An indoor switch cabinet must keep out dust and splashes (IP54) where its cables come up through the floor. Design the seal between the floor and the plate that closes the cable opening.

From the middle of the opening: it measures 504 × 296 mm with 6 mm corners, and the closing plate covers 548 × 340 mm. Sixteen M6 studs stand on the floor, at x = ±263 with y = ±159 and ±53, and at x = ±157.8 and ±52.6 with y = ±159. Each stud carries a washer 12 mm across, and the plate comes to rest on these washers 2.8 mm above the floor.

The plate comes off whenever cables are added. We need 600 a year.

The seal has to fill a fixed gap of 2.8 mm all round and recover when the plate is lifted, so I use closed-cell foam. At 4 mm thick it is pressed by 1.2 mm, or 30%. The washers stop the plate there, so nobody can crush the foam by overtightening.

It is one closed frame, 548 × 340 mm outside and 504 × 296 mm inside, because a frame made of strips would have four joints to leak. A steel-rule die cuts the outline and all the holes in one stroke.

The sixteen holes are 12.5 mm, so that the foam lies round the washers and not under them. In the 22 mm rim that leaves 4.75 mm of foam on each side of a hole, and the seal runs unbroken past every stud.

The part in OpenSCAD (millimetres):

```openscad
// Gland gasket.

$fn = 96;

ENTRY_W = 504;
ENTRY_D = 296;
ENTRY_R = 6;
GLAND_RIM = 22;
GLAND_GASKET_T = 4;
GLAND_SPANS = [5, 3];  // between the studs along each edge
GLAND_STUDS = [
    for (i = [0 : GLAND_SPANS[0]], j = [0 : GLAND_SPANS[1]])
        if (i == 0 || i == GLAND_SPANS[0] || j == 0 || j == GLAND_SPANS[1])
            [(i / GLAND_SPANS[0] - 0.5) * (ENTRY_W + GLAND_RIM),
             (j / GLAND_SPANS[1] - 0.5) * (ENTRY_D + GLAND_RIM)]
];

GASKET_HOLE = 12.5;

module rounded_rectangle(w, d, r) {
    offset(r = r)
        square([w - 2 * r, d - 2 * r], center = true);
}

module holes(d, places) {
    for (p = places)
        translate(p)
            circle(d = d);
}

module flat_gasket(outside, inside, t, studs) {
    linear_extrude(height = t)
        difference() {
            rounded_rectangle(outside[0], outside[1], outside[2]);
            rounded_rectangle(inside[0], inside[1], inside[2]);
            holes(GASKET_HOLE, studs);
        }
}

flat_gasket(
    [ENTRY_W + 2 * GLAND_RIM, ENTRY_D + 2 * GLAND_RIM, ENTRY_R],
    [ENTRY_W, ENTRY_D, ENTRY_R],
    GLAND_GASKET_T,
    GLAND_STUDS
);
```
